A gearmotor drives a pool robot 5 m under water and needs a dry housing. Two end caps exist; the part between them is wanted.

- Distance between the caps' inner floors, where this part stands: 102 mm.
- Each cap has a skirt 10 mm deep with a bore of 50.2 mm. An O-ring of 2.5 mm cord lies in a groove 1.9 mm deep, midway along the skirt.
- Four 4 mm tie rods on a 63 mm circle pull the caps together, outside this part.
- The gearmotor is 42 mm across at its thickest and 96 mm long. It gives off 14 W, which must pass through the wall into the water; a soft heat-conducting filler is poured round it.
- Outside pressure 0.5 bar, in chlorinated water.
- The O-rings must slide on without being cut.
- 1,000 a year.

Pressure hardly matters: 0.05 MPa x 25 / 1.5 gives 0.8 MPa where the wall is thinnest. Corrosion, heat and a good face for the O-rings decide. Stainless tube meets all three, and its thin wall passes the heat.

The tube is 51 mm outside and 47 mm inside, which leaves 2.5 mm for filler round the gearhead. Drawn tube is not round or smooth enough to seal on, so both ends are turned down to 50 mm. The O-ring then has 2.0 mm of space for its 2.5 mm cord, a squeeze of 20%.

Each land is 11 mm long. The skirt covers 10 mm, so it never meets the larger diameter. A slim taper over the first 1.6 mm leads the O-ring on. Both ends are faced square to 102 mm and seat on the caps' floors under the tie rods.

The part in CadQuery (millimetres):

```python
"""Drive can."""

import cadquery as cq

CAN_SKIN, CAN_LAND, CAN_LEAD = 0.5, 11, 0.4             # a can's ends are turned from a larger tube, for the O-rings
CAN_D, CAN_BORE, CAN_L = 50, 47, 102                    # gap filler carries the gearmotor's 14 W of loss to the can, with 4 K of rise

d = CAN_D
bore = CAN_BORE
length = CAN_L

r, inside = d / 2, bore / 2
end = [(inside, CAN_LEAD), (inside + CAN_LEAD, 0), (r - 0.6, 0), (r, 1.6), (r, CAN_LAND), (r + CAN_SKIN, CAN_LAND + CAN_SKIN)]

result = (
    cq.Workplane("XZ")
    .polyline(end + [(x, length - z) for x, z in end[::-1]])
    .close()
    .revolve(360, (0, 0, 0), (0, 1, 0))
)
```
